- Shields and protects a motor's signal board, which must slide out sideways for service.
- Datum: centre of the neck face it is drawn against; d is depth away from the neck, y towards the open end, z up.
- Neck: 24 mm across, with an O-ring of 18 x 1.5 in its face. A hollow M14 x 1 screw enters 6.1 mm, and leads come through it. A peg 3.6 x 9 mm, 3 high, stands at y = 13.5, its long side along z.
- Board: 26 mm wide from d = 5 to 31, 1.6 thick, from y = -3 to 52.3, underside at z = -7.4. The first 12 mm are 21.5 wide; over the next 1 mm it widens to 23.5, then steps out to 26. Two earthing springs under it are 4.2 mm high when free.
- End cover: 33 x 25.5 mm at y = 52.5, with two M2.5 screws at d = 3, z = ±9.8.
- Room: 17 mm below the datum, 84 mm in y.
- Cable pull: 50 N at y = 67.5. IP55. 5,000 a year.

The board needs a conducting box that is open at one end. Zinc die-casting gives thin walls and a ready groove, and the core draws out through the mouth, so the pocket has 0.7° of draft.

The body is 33 mm deep and 25.5 high. Its roof and floor are 2 mm thick and the front wall 3. The wall at the neck is 6 mm, because it holds the M14 thread, the peg's slot and both M2.5 threads. Round the neck the outline swells to 24 mm across, so that the O-ring has a full face.

The pocket is 24 mm wide, and a groove in each side takes the board's edges. The groove narrows all the way in, to lead the board: the play in height is 0.95 mm at the mouth and 0.2 at the inner end, y = 9.6. The groove runs 0.4 mm past the step in the board's edges, because the pocket is only 23.0 mm wide there. If it ended at y = 9.9, where the board's sloped corners are already 23.3, the board would stop 0.17 mm early and leave 0.03 mm to the end cover instead of 0.2. At y = 9.6 the corners are 22.7 mm wide and pass. The floor lies about 3.2 mm under the board, which presses the springs and earths the screens. A field 34 x 9 mm is sunk 0.5 into the front. The threads are cut afterwards.

CAD program (FreeCAD, mm):

```python
"""Module housing. The origin is the brief's datum; x runs towards the neck, so d = -x."""

import math
import FreeCAD as App
import Part
from FreeCAD import Vector

DIE_DRAFT = 1  # pressure die castings
MODULE_NECK_D = 24
NIPPLE_D = 14
PEG, PEG_L, PEG_Y = (3.6, 9), 3, 13.5  # keeps the housing from turning
MODULE_L, MODULE_H, MODULE_NEAR, MODULE_FAR = 33, 25.5, -7, 52.5
POCKET_X, POCKET_H = (-30, -6), 21.5
BOARD_W = 26
BOARD_Y = (-3, 10, 52.3)
BOARD_Z = -7.4
BOARD_T = 1.6
BEZEL_SCREW = (-3, 9.8)
PITCH = {2.5: 0.45, 3: 0.5, 4: 0.7, 5: 0.8, 6: 1, 8: 1.25, 12: 1.75}
TAP_DRILL = {2.5: 2.05, 3: 2.5, 4: 3.3, 5: 4.2, 6: 5, 8: 6.8, 12: 10.2}

X, Y, Z = Vector(1, 0, 0), Vector(0, 1, 0), Vector(0, 0, 1)


def slope(degrees):
    return math.tan(math.radians(degrees))


def rounded(length, width, radius, centre, u, v):
    """A rounded rectangle, its length along u and its width along v."""
    a, b = length / 2, width / 2
    c, d = a - radius, b - radius
    k = radius * math.sqrt(0.5)
    corners = [(a, d), (c + k, d + k), (c, b),
               (-c, b), (-c - k, d + k), (-a, d),
               (-a, -d), (-c - k, -d - k), (-c, -b),
               (c, -b), (c + k, -d - k), (a, -d)]
    p = [centre + u * x + v * y for x, y in corners]
    edges = []
    for i in range(0, 12, 3):
        edges.append(Part.Arc(p[i], p[i + 1], p[i + 2]).toShape())
        edges.append(Part.LineSegment(p[i + 2], p[(i + 3) % 12]).toShape())
    return Part.Wire(edges)


def recess(length, width, radius, centre, depth, taper):
    """A rounded recess along x that narrows with its depth."""
    inset = abs(depth) * slope(taper)
    return Part.makeLoft([
        rounded(length, width, radius, centre, Y, Z),
        rounded(length - 2 * inset, width - 2 * inset, radius - inset, centre + X * depth, Y, Z),
    ], True, True)


def tapped(at, along, size, depth):
    """A thread of that depth, drilled three pitches further."""
    return at, along, TAP_DRILL[size], round(depth + 3 * PITCH[size], 1), size, depth, False


def drill(shape, bores):
    for at, along, d, depth, tap, tap_depth, flat in bores:
        shape = shape.cut(Part.makeCylinder(d / 2, depth, at, along))
        shape = shape.cut(Part.makeCylinder(tap / 2, tap_depth, at, along))
        if not flat:
            point = d / 2 / slope(59)
            shape = shape.cut(Part.makeCone(d / 2, 0, point, at + along * depth, along))
    return shape


POCKET_MID = sum(POCKET_X) / 2
MODULE_DRAFT = 0.7
MODULE_HOLES = [tapped(Vector(BEZEL_SCREW[0], MODULE_FAR, way * BEZEL_SCREW[1]), Vector(0, -1, 0), 2.5, 6.5) for way in (-1, 1)] \
    + [(Vector(0, 0, 0), Vector(-1, 0, 0), NIPPLE_D - 1, 11, NIPPLE_D, 9, True)]


def module_side(height, near, bulge):
    lean = (MODULE_FAR - near) * slope(MODULE_DRAFT)
    points = [(near, lean - height / 2), (MODULE_FAR, -height / 2), (MODULE_FAR, height / 2), (near, height / 2 - lean)]
    points = [Vector(0, y, z) for y, z in points]
    block = Part.Face(Part.makePolygon(points + points[:1])).extrude(Vector(-MODULE_L, 0, 0))
    corners = [e for e in block.Edges
               if abs(e.CenterOfMass.y - near) < 1e-3 and abs(e.Length - MODULE_L) < 1e-3]
    block = block.makeFillet(1.5, corners)
    return block.fuse(Part.makeCylinder(bulge, MODULE_L, Vector(0, 0, 0), Vector(-1, 0, 0))).removeSplitter()


def module_room():
    end = -12
    inset = (MODULE_FAR - end) * slope(MODULE_DRAFT)
    points = [(POCKET_X[0], MODULE_FAR), (POCKET_X[0] + inset, end), (POCKET_X[1] - inset, end), (POCKET_X[1], MODULE_FAR)]
    points = [Vector(x, y, -MODULE_H / 2) for x, y in points]
    pocket = Part.Face(Part.makePolygon(points + points[:1])).extrude(Vector(0, 0, MODULE_H))
    pocket = pocket.common(module_side(POCKET_H, MODULE_NEAR + 2.5, MODULE_NECK_D / 2 - 3))
    groove = [rounded(BOARD_W + 0.3 + grow, BOARD_T + 0.2 + grow, 0.3,
                      Vector(POCKET_MID, MODULE_FAR - depth, BOARD_Z + BOARD_T / 2), X, Z)
              for depth, grow in ((0, 0.75), (MODULE_FAR - BOARD_Y[1] + 0.4, 0))]  # past the board's step, so that its sloped corners clear the pocket
    return pocket.fuse(Part.makeLoft(groove, True, True)).removeSplitter()


def module_casting():
    body = module_side(MODULE_H, MODULE_NEAR, MODULE_NECK_D / 2)
    body = body.cut(module_room())
    radius, depth = NIPPLE_D / 2 - 0.8, 1.5 - POCKET_X[1]
    body = body.cut(Part.makeCone(radius, radius - depth * slope(DIE_DRAFT), depth, Vector(0, 0, 0), Vector(-1, 0, 0)))
    body = body.cut(recess(PEG[0] + 0.2, PEG[1] + 0.2, 1.2, Vector(0, PEG_Y, 0), -(PEG_L + 0.5), 2))
    body = body.cut(recess(34, 9, 1, Vector(-MODULE_L, 22, 0), 0.5, 10))
    return body.removeSplitter()


casting = module_casting()
result = drill(casting, MODULE_HOLES).removeSplitter()
Part.show(result)
```
